This is the roof of a small racing quadcopter, 300 a year. From its centre, X forward, it rests on eight 5 mm standoffs with M3 threads at X ±81.7, Y ±15.9 and X ±30, Y ±17. An upright camera plate enters it with two tabs, 8 x 1.5 mm, at X 76.6, Y ±9.7; at X -76.6 a cable tie, 1.6 mm wide, must come down through it 5.6 mm either side of the centreline to hold a video transmitter. A 128 g battery lies on top on an 84 x 28 mm pad centred at X -27.5, held by a 20 mm strap that wraps the plate at X -2. A 70 g camera sits at the front. Propellers sweep to within 35 mm of the centreline. It must be light, cheap and clear to radio, and cut dry with carbide tools.

Radio antennas sit close by and the cutters are carbide, so I choose 1.5 mm phenolic laminate and rout it flat, then seal the edges. Carbon sheet would be stiffer, but it shields radio and wears such cutters.

The outline is about 186 x 47 mm. That carries the end standoffs with material round their 3.2 mm holes and stays well clear of the propellers' sweep. The long sides run parallel for some 32 mm either way from the middle, so the battery strap wraps a straight edge.

The tab slots are 9.4 x 1.7 mm with round ends, as a cutter leaves them; an 8 x 1.5 mm tab still has 0.25 mm each way along the slot and 0.1 mm across. I repeat them at the rear, where the tie bears on their inner ends. Three waisted windows on the centreline, two rectangular ones and rows of slots take out weight between the standoffs. Window corners have a 1.5 mm radius.

CAD program (CadQuery, mm):

```python
"""Top plate."""

import cadquery as cq

PLATE_T = 1.5
M3_FIT = 3.2
END_POST, MID_POST = (81.7, 15.9), (30, 17)
TAB_X = 76.6
TAB_Y = 9.7
TAB_PLAY = 0.2
TAB_SLOT_L = 9.4
WINDOW_R = 1.5
TOP_QUARTER = [(93, 0, 20), (90, 20.3, 5), (35, 23.7, 100)]
TOP_WINDOW = (25.7, 11, 22.6)
TOP_SLOTS = [(0, 13.5, 29.5, 3), (-55, 13.5, 29, 3), (52.6, 10.6, 15, 2.4)]
BONE_PITCH, BONE_L, BONE_SHOULDER, BONE_W, BONE_WAIST = 51, 32, 11, 9.4, 4.8
DAMPER_X, DAMPER_Y, DAMPER_D = (38.5, 67), 10.6, 6
TAIL_HOLE_X = -85.4


def four(x, y):
    """A place and its mirror images."""
    return sorted({(sx * x, sy * y) for sx in (1, -1) for sy in (1, -1)}, reverse=True)


def both_sides(half):
    """Corners of an outline that is symmetric about X."""
    return half + [(x, -y, r) for x, y, r in reversed(half) if y]


def both_ends(quarter):
    """Corners of an outline that is symmetric about X and Y."""
    return both_sides(quarter + [(-x, y, r) for x, y, r in reversed(quarter) if x])


def outline(corners):
    """A polygon with a radius at each corner."""
    points = [c[:2] for c in corners]
    sketch = cq.Sketch().polygon(points + points[:1])
    for x, y, r in corners:
        if r:
            sketch = sketch.vertices(cq.selectors.NearestToPointSelector((x, y, 0))).fillet(r).reset()
    return sketch


POSTS = four(*END_POST) + four(*MID_POST)


def bone():
    """A lightening window with pointed ends and a waist."""
    return (
        cq.Workplane("XY")
        .moveTo(BONE_SHOULDER, -BONE_W / 2)
        .lineTo(BONE_L / 2, 0)
        .lineTo(BONE_SHOULDER, BONE_W / 2)
        .threePointArc((0, BONE_WAIST / 2), (-BONE_SHOULDER, BONE_W / 2))
        .lineTo(-BONE_L / 2, 0)
        .lineTo(-BONE_SHOULDER, -BONE_W / 2)
        .threePointArc((0, -BONE_WAIST / 2), (BONE_SHOULDER, -BONE_W / 2))
        .close()
        .extrude(PLATE_T)
        .edges("|Z")
        .fillet(WINDOW_R)
    )


plate = cq.Workplane("XY").placeSketch(outline(both_ends(TOP_QUARTER))).extrude(PLATE_T)

for x in (-BONE_PITCH, 0, BONE_PITCH):
    plate = plate.cut(bone().translate((x, 0, 0)))

windows = (
    cq.Workplane("XY")
    .pushPoints(four(TOP_WINDOW[0], 0))
    .box(*TOP_WINDOW[1:], PLATE_T, centered=(True, True, False))
    .edges("|Z")
    .fillet(WINDOW_R)
)
plate = plate.cut(windows)

for x, y, length, width in TOP_SLOTS:
    plate = plate.pushPoints([(x, y), (x, -y)]).slot2D(length, width).cutBlind(PLATE_T)

result = (
    plate.pushPoints(four(TAB_X, TAB_Y))
    .slot2D(TAB_SLOT_L, PLATE_T + TAB_PLAY, 90)
    .cutBlind(PLATE_T)
    .pushPoints([(x, s * DAMPER_Y) for x in DAMPER_X for s in (1, -1)])
    .circle(DAMPER_D / 2)
    .cutBlind(PLATE_T)
    .pushPoints(POSTS + [(TAIL_HOLE_X, 0)])
    .circle(M3_FIT / 2)
    .cutBlind(PLATE_T)
)
```
